A full slow cooker is carried by two of these, one on each side of its round steel shell.

- The shell's outside radius is 110 mm. Heights are from the level of the fixing screws.
- Two 3.5 mm tapping screws come radially from inside the shell, 14.5° each side of the handle's middle. They reach 12.2 mm into the part.
- Lifting load: 33 N upward, to be borne with a factor of 1.5.
- Three fingers must fit, and the grip should stay below 60 °C while the cooker runs.
- The part may reach 165 mm from the cooker's axis, but a shorter reach makes the cooker harder to tip.
- The crock's ears overhang at 55 mm above the screws, out to 130 mm radius.
- A million are needed a year.

Heat and stiffness point to phenolic (bakelite), moulded in one piece. A loop on a backplate gives the fingers 19 mm of depth and about 48 mm of width, and reaches only 145.5 mm from the axis.

The loop's section is an ellipse 12 mm wide and 16.5 mm high, deeper in the direction of the load. At 50 N its two roots see about 2 MPa (50 × 25 / 642). The plate is 82 × 56 mm. Under load it pivots on its upper edge, 28 mm above the screws, so they share about 53 N (50 × 29.5 / 28). They run into the thick roots of the loop.

The mould parts in the loop's middle plane, where the oval sections release by themselves. The back follows the shell and has no draft in that direction, so a slide forms it. The two pilot holes, 3 mm by 13.5 mm, are radial and not parallel; they are drilled in a jig.

The part in CadQuery (millimetres):

```python
"""Side handle. Its origin lies on the cooker's axis, about which the backplate curves."""

import cadquery as cq

SHELL_R = 110
PLATE_L = 82
PLATE_H = 56
PLATE_T = 4.5
PLATE_CROWN = 1
LOOP_AT, LOOP_R, LOOP_W, LOOP_H = 109, 30.5, 12, 16.5
HANDLE_SCREW_AT, PILOT_D, PILOT_DEPTH = 14.5, 3, 13.5  # for 3.5 mm tapping screws

drilled = True

face, half = SHELL_R + PLATE_T, PLATE_H / 2 + 1
handle = (
    cq.Workplane("XZ")
    .transformed(rotate=(0, -45, 0))
    .moveTo(face - PLATE_CROWN, -half)
    .threePointArc((face, 0), (face - PLATE_CROWN, half))
    .lineTo(SHELL_R, half)
    .lineTo(SHELL_R, -half)
    .close()
    .revolve(90, (0, 0, 0), (0, 1, 0))
)
outline = cq.Workplane("YZ").ellipse(PLATE_L / 2, PLATE_H / 2).extrude(2 * SHELL_R)
handle = handle.intersect(outline).edges(">X").fillet(1)

loop = (
    cq.Workplane("XZ", origin=(LOOP_AT, 0, 0))
    .transformed(rotate=(0, -93, 0))
    .moveTo(LOOP_R, 0)
    .ellipse(LOOP_W / 2, LOOP_H / 2)
    .revolve(186, (0, 0, 0), (0, 1, 0))
)
# the two roots of the loop, on the face of the plate
roots = cq.selectors.BoxSelector(
    (SHELL_R - 10, -PLATE_L / 2 + 1, -LOOP_H / 2 - 2),
    (face + 5, PLATE_L / 2 - 1, LOOP_H / 2 + 2),
    boundingbox=True,
)
handle = handle.union(loop).edges(roots).fillet(1.5)

if drilled:
    for angle in (-HANDLE_SCREW_AT, HANDLE_SCREW_AT):
        pilot = (
            cq.Workplane("YZ")
            .transformed(rotate=(0, angle, 0))
            .circle(PILOT_D / 2)
            .extrude(SHELL_R + PILOT_DEPTH)
        )
        handle = handle.cut(pilot)

result = handle
```
